This is the fixed ring round a toy robot's side wheel; we need 200,000 a year. Sizes in mm: x from the toy's mid-plane, the rest from the wheel's axis, which is 36 above the floor.

- Chassis: two 6 mm bosses end at x 42, 14.5 below the axis and 14 to each side. They take 2.3 mm screws from outside.
- Hood: lowered on afterwards. Its side wall has its inner face at x 32.8 and its outer face near x 35. A slot in it, open below, is 17.4 wide at 16.5 above the axis and ends at 18.7.
- Dome: skirt 52.4 across, x 43.5 to 51.7, cemented in.
- Gear: 46.8 across, turning from x 46.5 outward on a 2.5 mm shaft; only its 5 mm hub reaches in to x 44.
- Lamp: 3 mm, 7 below the axis, fitted from the inner side.

A child may pull the dome outward with 90 N. Keep 3 mm off the floor.

The pull acts on the axis, so the ring needs holding below and above it. Two screws hold it below. Above, two hooks reach through the hood's slot and 2.5 mm behind its wall; they need no screws, because the hood drops over them. By levers of 14.5 and 16.5 mm, each hook takes about 21 N and each screw 24 N.

I mould it in ABS, which is tough and takes cement. It is a cup of 32.5 mm radius, 3.5 mm off the floor, with a 1.5 mm web at x 42. A tube on the web, 52.6 mm inside at its mouth, seats the dome's skirt. Low collars on the web cup the bosses' ends.

Hooks would normally need slides. Here the web has openings over them, through which blades of the mould shape their outer faces, so the mould opens straight. Each hook stands on a rib that runs out to the tread. The shaft's hole has 0.3 mm of play.

CAD program (FreeCAD, mm):

```python
"""Rim. z is the distance from the robot's middle, y is up."""

import FreeCAD as App
import Part
from FreeCAD import Vector
from math import cos, radians, tan

WALL = 1.5
RIB_DRAFT = 0.6
CLEAR_D = 2.7
REGISTER = 0.8
BODY_D = 2.5
RUN = 0.1
CHAMFER = 0.3
WHEEL_Z, RIM_R, RIM_IN, RIM_OUT, WINDOW_R = 36, 32.5, 36.3, 52, 26.3
WEB_X, RIM_SCREW_Y, RIM_SCREW_Z, RIM_BOSS_D, RIM_LAMP_DROP = 42, 14, 21.5, 6, 7
HOOK_Y, HOOK_T, HOOK_L, HOOK_X, HOOK_Z, HOOK_H = 5.7, 2.5, 3, 32.5, 50.7, 3.6  # two hooks on each rim reach behind the hood's wall


def outline(corners):
    """A face from corners (u, v) or (u, v, radius), on the YZ plane."""
    spots = [Vector(0, c[0], c[1]) for c in corners]
    bends = []
    for k, (c, p) in enumerate(zip(corners, spots)):
        if len(c) > 2:
            a, b = (p - spots[k - 1]).normalize(), (spots[(k + 1) % len(spots)] - p).normalize()
            half = a.getAngle(b) / 2
            run = c[2] * tan(half)
            middle = p + (b - a).normalize() * (c[2] / cos(half) - c[2])
            bends.append((p - a * run, middle, p + b * run))
        else:
            bends.append((p,))
    edges = []
    for bend, following in zip(bends, bends[1:] + bends[:1]):
        if len(bend) == 3:
            edges.append(Part.Arc(*bend).toShape())
        edges.append(Part.makeLine(bend[-1], following[0]))
    return Part.Face(Part.Wire(edges))


def prism(u0, u1, v0, v1, start, end, draft=0):
    """A rectangle extruded along z from start to end; it narrows toward the end by the draft."""
    u0, u1 = sorted((u0, u1))
    low, high = 0, abs(end - start) * tan(radians(draft))
    if end < start:
        start, end, low, high = end, start, high, low
    # a wedge tapers along y, so it is turned up to z
    solid = Part.makeWedge(u0 + low, start, -v1 + low, -v1 + high, u0 + high,
                           u1 - low, end, -v0 - low, -v0 - high, u1 - high)
    solid.rotate(Vector(0, 0, 0), Vector(1, 0, 0), 90)
    return solid


def pin(d, start, end, at=(0, 0), draft=0):
    """A round post or hole, d across at its start; it narrows toward the end by the draft."""
    foot, way, r, length = Vector(at[0], at[1], start), Vector(0, 0, end - start), d / 2, abs(end - start)
    if draft:
        return Part.makeCone(r, r - length * tan(radians(draft)), length, foot, way)
    return Part.makeCylinder(r, length, foot, way)


def turned(corners):
    """A section of corners (radius, level) revolved about the z axis."""
    return outline(corners).revolve(Vector(0, 0, 0), Vector(0, 0, 1), 360)


def rib(u0, u1, v0, v1, root, tip):
    return prism(u0, u1, v0, v1, root, tip, RIB_DRAFT)


def boss(at, tip, root, d):
    """A post that grows from d at its tip toward its root."""
    return pin(d, tip, root, at, -RIB_DRAFT)


def bore(d, start, end):
    """A hole, d across at its end, with a lead-in at its start."""
    return turned([(0, start), (d / 2 + CHAMFER, start), (d / 2, start + CHAMFER), (d / 2, end), (0, end)])


def hook_ear(side):
    return (side * (HOOK_Y + HOOK_T - 0.15), side * (HOOK_Y + HOOK_T + HOOK_L),
            HOOK_Z - WHEEL_Z, HOOK_Z - WHEEL_Z + HOOK_H)


r, web = RIM_R, WEB_X + WALL
lamp = (0, -RIM_LAMP_DROP)
screws = [(x, RIM_SCREW_Z - WHEEL_Z) for x in (-RIM_SCREW_Y, RIM_SCREW_Y)]

rim = turned([(0, WEB_X), (WINDOW_R + 1.2, WEB_X), (WINDOW_R + 1.4, RIM_OUT - WALL), (r - 1.8, RIM_OUT - WALL, 2.9),
              (r - WALL, RIM_IN), (r, RIM_IN), (r - 0.3, RIM_OUT, 5), (WINDOW_R, RIM_OUT, 0.4),
              (WINDOW_R - 0.2, web), (0, web)])
# the seam runs inside a hook's rib, where it splits no face of the groove
rim.rotate(Vector(0, 0, 0), Vector(0, 0, 1), -12.7)
rim = rim.multiFuse([pin(5.4, WEB_X - 1, WEB_X, lamp), boss((0, 0), WEB_X - 1.5, WEB_X, 5.4)]
                    + [pin(RIM_BOSS_D + 2.4, WEB_X - REGISTER, WEB_X, at) for at in screws]).removeSplitter()

# windows in the web
windows = pin(2 * 23.5, WEB_X, web).cut(pin(2 * 8, WEB_X, web))
windows.rotate(Vector(0, 0, 0), Vector(0, 0, 1), -90)  # seams to the side without windows
windows = windows.cut([
    Part.makeBox(50, 30, WALL, Vector(-25, -15 - 6 - 15, WEB_X)),
    *[Part.makeBox(HOOK_T + 0.1, 26, WALL, Vector(x - (HOOK_T + 0.1) / 2, 0, WEB_X))
      for x in (HOOK_Y + HOOK_T / 2, -HOOK_Y - HOOK_T / 2)],
])
rim = rim.cut(windows)

# each hook stands on a rib that runs out to the tread
low, high, tip = HOOK_Z - WHEEL_Z, HOOK_Z - WHEEL_Z + HOOK_H, HOOK_X - 2
flank = outline([(3, WEB_X), (low, RIM_IN + 0.5), (r, RIM_IN + 0.5), (r, RIM_OUT), (3, RIM_OUT)])
flank.translate(Vector(-r, 0, 0))
flank = flank.extrude(Vector(2 * r, 0, 0))
room = turned([(0, tip), (r - 0.8, tip), (r - 1, RIM_OUT - 0.8, 4), (WINDOW_R + 0.6, RIM_OUT - 0.8),
               (WINDOW_R + 0.6, WEB_X), (0, WEB_X)])
for s in (1, -1):
    slab = rib(s * HOOK_Y, s * (HOOK_Y + WALL), 0, r + 1, RIM_OUT, tip)
    rim = rim.multiFuse([
        slab.common(flank).common(room),
        prism(s * (HOOK_Y + 0.15), s * (HOOK_Y + HOOK_T - 0.1), low, high, tip, WEB_X, -RIB_DRAFT),
        prism(*hook_ear(s), tip, HOOK_X),
    ]).removeSplitter()
    rim = rim.cut(prism(*hook_ear(s), HOOK_X, web + 0.1, -RIB_DRAFT))

holes = [bore(BODY_D + 3 * RUN, WEB_X - 1.5, web), pin(3.1, WEB_X - 1, web, lamp)]
for at in screws:
    holes += [pin(CLEAR_D, WEB_X, web, at), pin(RIM_BOSS_D + 0.3, WEB_X, WEB_X - 1, at, -15)]
rim = rim.cut(holes).removeSplitter()

result = rim
Part.show(result)
```
